Each time the current is cut, a spring throws a 0.26 kg armature back with up to 0.32 J. A pad has to catch it.

- Seat: the flat floor of a bell, 32.4 mm inside, with a 15 mm boss in the middle. The pad must stay on the boss by itself.
- Armature: its tail is flat from 17 to 30 mm across, and rests 3 mm from the floor.
- Overrun: parts touch elsewhere after 1.4 mm; aim for about 0.8.
- Peak force passed to the floor: 1 kN at most.
- Grease vapour, -40 to +110 °C beside a hot coil.
- Quantity: 1,200 a year.

The pad must be soft, yet stand heat and grease, so it is FKM rubber of a low-temperature grade. A flat ring does the job and can be die cut from 3 mm sheet, without a mould.

Its 14.4 mm bore is stretched 4% over the 15 mm boss, which holds it without glue.

The outside is 27 mm. The armature then bears on about 346 mm², and 1 kN gives 2.9 MPa. Rubber doesn't shrink in volume, so it needs somewhere to go: squeezing it by 0.8 mm displaces about 280 mm³, and the 2.7 mm left to the bell's wall offers about 550.

Stopping 0.32 J in 0.8 mm means a mean force of 400 N. The peak is higher: a force that rises evenly from zero would end at twice the mean, 800 N, and rubber adds to that, since it stiffens as it is squeezed. Both peak and overrun are to be tested, above all in the cold, when the pad is hardest.

CAD program (CadQuery, mm):

```python
"""Return pad."""

import cadquery as cq

BOSS_D = 15
PAD_D, PAD_BORE, PAD_T = 27, BOSS_D - 0.6, 3                # gives 0.8 under the 1 kN of a free return

result = cq.Workplane("XY").circle(PAD_D / 2).circle(PAD_BORE / 2).extrude(-PAD_T)
```
